The top member of a tilting mirror's frame, 211 mm wide, holds glass from behind and a lift-off cover in front.

Heights are measured down from the rail's outer edge, depths forward from the frame's back.

- Stiles join at 45 degrees and take their profile from this rail.
- Glass: 172 mm wide, 3 mm thick; top edge 19.5 mm down, front face 9.5 mm deep. Foam presses it forward with 4 N. Hide at least 5 mm of its edge.
- Back panel: 4 mm thick, top edge 8.4 mm down, front face 5 mm deep. Two countersunk 2 x 16 mm wood screws, 13 mm down and 60 mm either side of the middle, hold it.
- Cover: 174 mm wide, 10 mm thick, corner radius 11.5 mm; top edge 18.8 mm down, back face 13.5 mm deep. Its 4 x 1.5 mm magnet, 23 mm down at mid-length and 0.2 mm below the surface, needs a partner.
- 3 N push at the top edge.
- 200 a year.

Glass and cover press on opposite sides of one lip. It runs from 18 to 27 mm down, so it hides 7.5 mm of the glass, and fills the 4 mm between the two. A seat 4.1 mm across and 1.7 mm deep sinks a matching magnet 0.2 mm, so the pair stay 0.4 mm apart, with 2.3 mm of wood behind.

The rail is ash, sawn to 45 degrees. The rebates for glass and panel are routed from the back, then the cover's recess and the rounded edges from the face. At 24 mm deep it stands 0.5 mm proud of the cover.

A glued mitre is weak by itself, so a 4.2 mm slot across each corner takes a spline. The outer corners have a 23 mm radius. Those of the recess have 12 mm, just over the cover's 11.5. The screw pilots are 1.4 mm across and 12.5 mm deep, and stop well short of the face.

The part in CadQuery (millimetres):

```python
"""Frame top rail."""

import cadquery as cq

GLUE = 0.2  # play in glued joints
PLY = 4  # panels and splines
FRAME, MEMBER = (211, 292), 18
FRAME_T = 24
FRAME_R, OPENING_R = 23, 12
FRAME_ROUND, OPENING_ROUND = 10, 6
BACK_EASE = 2
BACK_INSET, BACK_R, BACK_Z = 8, 15, 5  # rebate for the back panel
LIP_INSET, LIP_R, LIP_Z, LIP_T = 27, 8, 9.5, 4
COVER_Z = LIP_Z + LIP_T
KEY_DEPTH, KEY_Z = 22, 8  # corner splines
SCREW_L = 16
SCREW_PILOT = 1.4
SCREW_INSET, SCREW_ROW = 13, (-60, 60)  # two in each member
PILOT_Z = BACK_Z - PLY + SCREW_L + 0.5
MAGNET_HOLE = 4.1
MAGNET_DEPTH = 1.7
MAGNET_INSET = 23  # from the frame's top edge


def block(inset, radius, z, height):
    """A block set in from the frame's outline, with round corners. The frame's top edge is on y = 0."""
    body = (
        cq.Workplane("XY", origin=(0, FRAME[1] / 2, z))
        .rect(FRAME[0] - 2 * inset, FRAME[1] - 2 * inset)
        .extrude(height)
    )
    return body.edges("|Z").fillet(radius) if radius else body


ring = (
    block(0, FRAME_R, 0, FRAME_T)
    .faces("<Z").edges().fillet(BACK_EASE)
    .faces(">Z").edges().fillet(FRAME_ROUND)
    .cut(block(LIP_INSET, LIP_R, 0, FRAME_T))
    .cut(block(BACK_INSET, BACK_R, 0, BACK_Z))
    .cut(block(MEMBER, 0, 0, LIP_Z))
    .cut(block(MEMBER, OPENING_R, COVER_Z, FRAME_T - COVER_Z))
)
opening = ring.faces(">Z").val().innerWires()[0]
ring = ring.newObject(opening.Edges()).fillet(OPENING_ROUND)

for hand in (-1, 1):
    key = (
        cq.Workplane("XY")
        .box(3 * KEY_DEPTH, 2 * KEY_DEPTH, PLY + GLUE, centered=(True, True, False))
        .rotate((0, 0, 0), (0, 0, 1), hand * 45)
        .translate((hand * FRAME[0] / 2, 0, KEY_Z))
    )
    ring = ring.cut(key)

screws = (
    cq.Workplane("XY")
    .pushPoints([(x, SCREW_INSET) for x in SCREW_ROW])
    .circle(SCREW_PILOT / 2)
    .extrude(PILOT_Z)
)
magnet = (
    cq.Workplane("XY", origin=(0, MAGNET_INSET, COVER_Z))
    .circle(MAGNET_HOLE / 2)
    .extrude(-MAGNET_DEPTH)
)
ring = ring.cut(screws).cut(magnet)

# the rail lies between the two mitres
mitres = (
    cq.Workplane("XY")
    .polyline([(0, FRAME[0] / 2), (-FRAME[0], -FRAME[0] / 2), (FRAME[0], -FRAME[0] / 2)])
    .close()
    .extrude(2 * FRAME_T, both=True)
)

result = ring.intersect(mitres)
```
